This cross member joins the feet of a gluing machine's two side plates and carries its levelling feet.

- Datum: the middle of its length, on its top face; y runs across the machine.
- The side plates are 20 mm thick and stand on it, centred at y = ±510. Each has an M10 thread, 24 mm deep, in its lower edge.
- Feet with M16 threads come up from below at y = ±420.
- Two flat bars lie on top at y = ±250, with holes for M6.
- The underside lies 50 mm below the datum and 120 above the floor.
- The machine with its paper weighs about 650 kg. On an uneven floor two feet may carry it all, 3.2 kN each.
- Glue drips and wash water; hands reach the ends.
- Number a year: 120.

Each foot stands 90 mm inside its side plate, so the worst bending is 3.2 kN x 90 mm = 288 N m. Box tube of S235, 50 x 50 x 3 mm, has about 6,100 mm³ of section modulus at the foot's hole, which gives 47 MPa. Solid bar would be over four times as heavy for strength that isn't needed.

The plates' threads point down, so their M10 screws must go in from below. I drill 11 mm through the top wall at y = ±510 and 18 mm through the bottom wall beneath, which lets the 16 mm head pass and sit inside the tube. That also keeps the heads out of the drips.

At ±420 there are 17.5 mm holes below for the feet, whose nuts are welded on. At ±250, 9.1 mm holes on top take M6 rivet nuts.

The tube is sawn to 1,060 mm, 10 mm beyond each plate. Its ends stay open, so their edges are broken by hand before the powder coat. The 18 mm holes close to the ends stay open too, and sharp rims there would cut a hand, so I break them by 0.3 mm as well, inside and out.

CAD program (CadQuery, mm):

```python
"""Gluer tie, built along X about the middle of its section: the brief's y is X here, and the top face lies at z = 25."""

import cadquery as cq

CLEAR = {3: 3.4, 4: 4.5, 5: 5.5, 6: 6.6, 8: 9, 10: 11, 12: 13.5, 16: 17.5}
TUBE, TUBE_WALL = 50, 3  # the box tube of all frames
EDGE_BREAK = 0.3  # on the cut edges that a hand meets


def both(size, middle=0):
    return [middle - size, middle + size]


def box_tube(length, width=TUBE, height=TUBE, wall=TUBE_WALL):
    """Box tube along X, about the origin."""
    bore = cq.Workplane().box(length, width - 2 * wall, height - 2 * wall).edges("|X").fillet(1)
    return cq.Workplane().box(length, width, height).edges("|X").fillet(wall + 1).cut(bore)


RIVET_NUT = {4: (6.1, 10.5, 4), 5: (7.1, 11.5, 4), 6: (9.1, 14, 5), 8: (11.1, 16, 6)}  # flush type: hole, length, plain part

HALF = TUBE / 2
GLUER_LINKS = both(250)
GLUER_Y = 500
SIDE_PLATE = 20


def make_gluer_tie():
    screws = [(x, 0) for x in both(GLUER_Y + SIDE_PLATE / 2)]
    top_wall = cq.Workplane("XY", origin=(0, 0, HALF))
    bottom_wall = cq.Workplane("XY", origin=(0, 0, TUBE_WALL - HALF))
    return (
        box_tube(2 * (GLUER_Y + SIDE_PLATE) + 20)
        .faces("<X or >X")
        .edges()
        .chamfer(EDGE_BREAK)
        .copyWorkplane(top_wall)
        .pushPoints(screws)
        .hole(CLEAR[10], TUBE_WALL)
        .copyWorkplane(top_wall)
        .pushPoints([(x, 0) for x in GLUER_LINKS])
        .hole(RIVET_NUT[6][0], TUBE_WALL)
        .copyWorkplane(bottom_wall)
        .pushPoints(screws)
        .hole(18, TUBE_WALL)  # the screws' heads pass here
        .copyWorkplane(bottom_wall)
        .pushPoints([(x, 0) for x in both(420)])
        .hole(CLEAR[16], TUBE_WALL)
        # No part covers the 18 mm holes, so their rims are broken too
        .edges("%CIRCLE")
        .filter(lambda e: abs(2 * e.radius() - 18) < 0.01)
        .chamfer(EDGE_BREAK)
    )


result = make_gluer_tie()
```
